The robot has no hands, but it falls on its forearms. Fill the end of the forearm so that it lands softly and its thin plastic cover keeps its shape.

Measure from the tip of the forearm's metal blade, and inboard from the blade's inner face. Near the tip the blade is 22 to 26 mm wide, with windows in it. The cover's front and back sides are 47 mm apart inside. The front side reaches 27.5 mm inboard between 18 and 62 mm above the tip, and tapers beyond both ends. The cover must still pull off by hand.

A fall can put 60 N, a little more than the robot's weight, on one hand. Make four a year.

The cover's sides are thin sheet with open edges, so they need backing as much as the hand needs a cushion. One foam block does both jobs.

It is 46 mm wide in the 47 mm between the cover's sides. The 0.5 mm on each side lets the cover slide off, yet a side that is pushed in meets foam at once. The length of 62 mm, from 2 mm above the tip, covers the deep part of the hand. Only along the top 6 mm of that part does the block's rounded corner fall away from the front side, by up to 3.2 mm. The thickness of 35 mm shields the front side's thin edge in a fall on the inner face. A block of 25 mm would end 2.5 mm short of that edge at its deepest, and the floor would meet the edge before the foam. At 35 mm the block stands 7.5 mm proud of it. Squashed by a fifth, it is still 28 mm, and stands 0.5 mm proud.

The block is laser-cut from thick foam sheet with 8 mm corners, and glued to the blade. On its 46 × 62 mm face, 60 N is about 0.02 MPa. Behind the foam, though, the blade has only about 700 mm² of metal between its windows, and there it is about 0.09 MPa. The foam must be a firm closed-cell one that gives by no more than a fifth under that. The glue has only the blade's narrow strips to hold on to, so that joint should be checked after falls.

The part in FreeCAD (millimetres):

```python
"""Hand pad. x runs across the forearm, y along it and z inboard.

The origin lies on the blade's inner face, midway between the cover's sides and 33 mm above the blade's tip.
"""

import FreeCAD as App
import Part
from FreeCAD import Vector

HAND_L, HAND_W, HAND_T = 62, 46, 35  # the pad fills the cover and backs its sides; squashed by a fifth, it still stands proud of their edges
x = HAND_W
y = HAND_L
t = HAND_T
r = 8

block = Part.makeBox(x, y, t, Vector(-x / 2, -y / 2, 0))
corners = [e for e in block.Edges if abs(e.CenterOfMass.z - t / 2) < 1e-6]
result = block.makeFillet(r, corners)
Part.show(result)
```
